A bench supply's front tips up on two folding legs; design the right-hand one, seen from the front. Sizes are in mm from the middle of its hinge axis.

- Hinge: bearings for a 5 mm axle, 38 across their outer faces. Between them 29.5 is free to 7 behind the axis; so is a middle space 13 wide, 3.9 in radius.
- Folded, it points rearwards, between the case floor 2.7 above the axis and the bench 5.8 below.
- It swings 115° down and forwards to a stop 4.3 from the axis.
- A springy leaf in the floor, 18 wide, ends 0.7 behind the axis; a 35° bevel under its tip starts 0.5 ahead of the axis. It may lift 1.1 and must hold both positions.
- Open, the case must tip at least 7°; its rear feet bear 175 behind the axis.
- Load: 30 N, all on this leg. Ground contact should lie outboard.
- Wiped with water and ethanol; 4,000 a year.

Tilt sets the length. At 37.5 mm, the open leg reaches 37.5 × cos 25° + 1.5 × sin 25° = 34.6 mm below its axis, or 28.8 mm below the feet. Over about 190 mm that tips the case 8.6°.

Leg, axle and cam are one ABS moulding, so there is no pin to fit. The neck is 29 mm wide to pass between the bearings.

Open, it leans about 34° from vertical. The 30 N then bends the 3 mm thick neck at the stop: 30 × sin 34° × 33 = 550 N mm, on 29 × 3² / 6 = 43.5 mm³, gives 13 MPa. ABS stands roughly 40.

One cam flat, 2.7 mm from the axis, lets the leaf lie unstrained when folded. The 3.8 mm nose lifts it 1.1 mm on the way, and a second flat holds the leg open.

The tip sits outboard, 10 mm from the hinge's middle.

The model, in build123d:

```python
"""Right leg."""

from build123d import *

LEG_OPEN = 115
LEG_L, LEG_W, LEG_T, LEG_NECK, LEG_TIP, LEG_SHOULDER, LEG_KNEE, LEG_SWEEP = 37.5, 36, 3, 29, 16, 7.5, 15, 23
AXLE_D, CAM_W, CAM_R = 5, 12, 3.8
CAM_FLATS = [(0, 2.7), (LEG_OPEN + 20, 2.85)]  # the leaf is unstrained when folded, bent 0.15 when open and 1.1 in between
AXLE_L = 37


def make_left_leg():
    """Folded, about its axle. The cam has a flat for folded, and a ramp on which the leaf's tip holds the leg open."""
    half, neck = LEG_W / 2, LEG_NECK / 2
    with BuildPart() as leg:
        with BuildSketch() as plan:
            with BuildLine():
                Polyline((half - LEG_TIP, -LEG_L), (half, -LEG_L), (half, -LEG_SHOULDER - 1), (neck, -LEG_SHOULDER), (neck, 0), (-neck, 0), (-neck, -LEG_SHOULDER), (-half, -LEG_SHOULDER - 1), (-half, -LEG_KNEE))
                RadiusArc((-half, -LEG_KNEE), (half - LEG_TIP, -LEG_L), LEG_SWEEP)
            make_face()
            fillet(plan.vertices().filter_by(lambda corner: abs(corner.X) > neck or corner.Y < -LEG_KNEE), 1)
        extrude(amount=LEG_T / 2, both=True)
        Cylinder(AXLE_D / 2, AXLE_L, rotation=(0, 90, 0))
        with BuildSketch(Plane.YZ):
            Circle(CAM_R)
            for turn, height in CAM_FLATS:
                with Locations(Rot(Z=-turn) * Pos(0, height)):
                    Rectangle(10, 10, align=(Align.CENTER, Align.MIN), mode=Mode.SUBTRACT)
            Rectangle(10, 10, align=(Align.MIN, Align.CENTER), mode=Mode.INTERSECT)
            with Locations((0, -AXLE_D / 2)):
                Rectangle(10, 10, align=(Align.CENTER, Align.MAX), mode=Mode.SUBTRACT)
        extrude(amount=CAM_W / 2, both=True)
    return leg.part


result = mirror(make_left_leg(), Plane.YZ)
```
